- Gives a stack of steel sheets a flat face to lie against at one end of a table.
- Stands on a 6 mm deck, above a 60 mm square tube that runs along the deck's end.
- Two upright pins, 30 mm in diameter, stand 160 mm apart on that tube's centre line. The sheets touch the pins' inner sides, and this part's face must lie in the same plane, midway between them.
- A full stack is 85 mm high; battens or bent sheets make it higher.
- Another table passes 284 mm above the deck.
- Load: a forklift nudges the stack, 1 kN at up to the part's full height.
- 40 a year.

The pins touch the sheets only along two lines, so a flat plate fills the space between them. It is S235, laser cut to 110 x 200 x 10 mm, and welded upright on the deck above the end tube, which backs up the thin deck.

The clear space between the pins is 130 mm. A width of 110 mm leaves 10 mm on each side, enough to lift the pins out and to reach the weld.

At 200 mm high it is more than twice a full stack, which allows for battens, and it passes 84 mm under the other table. A 1 kN push at the top gives 200 N·m at the foot, and on 110 x 10 mm that is 109 MPa, less than half of S235's yield. So 10 mm needs no rib.

A square foot wouldn't do for the weld. A bead in front would hold the bottom sheets off the pins, and a 5 mm throat behind alone would see 436 MPa. So after cutting, the foot gets a bevel of 6 mm at 45° along the front, which is welded and ground flush, with a 5 mm fillet behind. The two welds are then some 9 mm apart, so the push pulls at the front one with 22 kN, or 51 MPa on 110 x 4 mm.

The model, in FreeCAD:

```python
"""Back stop, drawn lying flat about its middle. On the table y is up, the edge at y = -100 stands on the deck, and the face on z = 0 meets the sheets."""

import FreeCAD as App
import Part
from FreeCAD import Vector

BACK_STOP = (110, 200, 10)  # x, y, t; lies on z = 0
FOOT_BEVEL = 6  # at 45 degrees along the front of the foot; its weld is ground flush, so the sheets reach the pins

x, y, t = BACK_STOP

plate = Part.makeBox(x, y, t, Vector(-x / 2, -y / 2, 0))
foot = [e for e in plate.Edges if e.CenterOfMass.isEqual(Vector(0, -y / 2, 0), 1e-4)]
result = plate.makeChamfer(FOOT_BEVEL, foot)

Part.show(result)
```
